We need the top and bottom member of a glazed cabinet door; it is one piece, used four times per cabinet, so 20,000 a year.

Datum: the middle of the sight edge, on the front face; z along the member. The door's end is 52 mm from the sight edge. The stiles are 18 mm thick, with sight edges at z = ±118.75 mm. Behind a 9 mm front lip they have a rebate 8 mm wide. Two 8 mm dowels reach 16 mm past each stile's sight edge, 19 and 39 mm outwards from your own and 9 mm behind the front.

A 3 mm pane laps the member by 6 mm and needs 2 mm of room at its edge, 1 mm of sealant in front and a 5 mm strip behind. An upright bar at z = 0 ends in a tongue 28 mm wide, 5 mm long and 4.5 mm thick, flush with the back of the lip.

A child on the handle puts 75 N across the member, about 9 N·m at each end.

I make it in 18 mm MDF to match the stiles, 52 mm wide, sawn, bored, routed and painted.

The rebate is 8 mm wide: 6 for the pane's lap and 2 for its room. Behind the 9 mm lip, the other 9 mm takes 1 of sealant, 3 of glass and 5 of strip.

The ends are coped. In front, the shoulders are 237.5 mm apart and close on the stiles' lips. Behind, the member runs on into the stiles' rebates. Its full length is 253.1 mm, which leaves 0.2 mm at each end, so the visible shoulders always close first.

The dowels are 20 mm apart, so 9 N·m puts about 450 N on each. That joint has to be tested. Their holes are 25 mm deep from the ends and are bored before coping, while the drill still meets a square end.

A notch 28.4 mm wide and 4.5 mm deep takes the bar's tongue. It runs 8 mm in, so its 3 mm corner radii stay clear of the tongue.

The model, in FreeCAD:

```python
"""Door rail."""

import FreeCAD as App
import Part
from FreeCAD import Vector

WIDTH = 838
OVERHANG = 13  # of floor and top, at the front and both ends
PLAY = 0.4
STILE_W = 60
BODY_W = WIDTH - 2 * OVERHANG
OPEN_W = BODY_W - 2 * STILE_W
GAP = 3
DOOR_T = 18
FRAME_W = 52
UPRIGHT_W = 28
BAR_T = 9
REBATE = 8
NOTCH_R = 3
DOOR_W = (OPEN_W - 3 * GAP) / 2
SIGHT_W = DOOR_W - 2 * FRAME_W
DOOR_RAIL_L = SIGHT_W + 2 * REBATE - PLAY  # its shoulders close before its ends meet the stiles
DOOR_DOWEL_D = 8
DOOR_DOWEL_L = 40
DOOR_DOWEL_X = (19, 39)
HANDS = (-1, 1)  # the member's two ends, along z

rail = Part.makeBox(FRAME_W, DOOR_T, DOOR_RAIL_L, Vector(0, 0, -DOOR_RAIL_L / 2))

# rebate for the glass
rebate = Part.makeBox(REBATE, DOOR_T, DOOR_RAIL_L, Vector(0, BAR_T, -DOOR_RAIL_L / 2))
rail = rail.cut(rebate)

# notch for the bar's end
notch = Part.makeBox(
    2 * REBATE,
    BAR_T / 2,
    UPRIGHT_W + PLAY,
    Vector(-REBATE, BAR_T / 2, -(UPRIGHT_W + PLAY) / 2),
)
notch_corners = [
    edge for edge in notch.Edges if abs(edge.tangentAt(edge.FirstParameter).y) > 0.99
]
notch = notch.makeFillet(NOTCH_R, notch_corners)
rail = rail.cut(notch)

for e in HANDS:
    for x in DOOR_DOWEL_X:
        dowel_hole = Part.makeCylinder(
            DOOR_DOWEL_D / 2,
            (DOOR_DOWEL_L + REBATE) / 2 + 1,
            Vector(x, DOOR_T / 2, e * DOOR_RAIL_L / 2),
            Vector(0, 0, -e),
        )
        rail = rail.cut(dowel_hole)

# ends coped over the stiles' lips
for e in HANDS:
    cope = Part.makeBox(
        FRAME_W,
        BAR_T,
        REBATE,
        Vector(0, 0, e * (SIGHT_W + REBATE) / 2 - REBATE / 2),
    )
    rail = rail.cut(cope)

result = rail.removeSplitter()
Part.show(result)
```
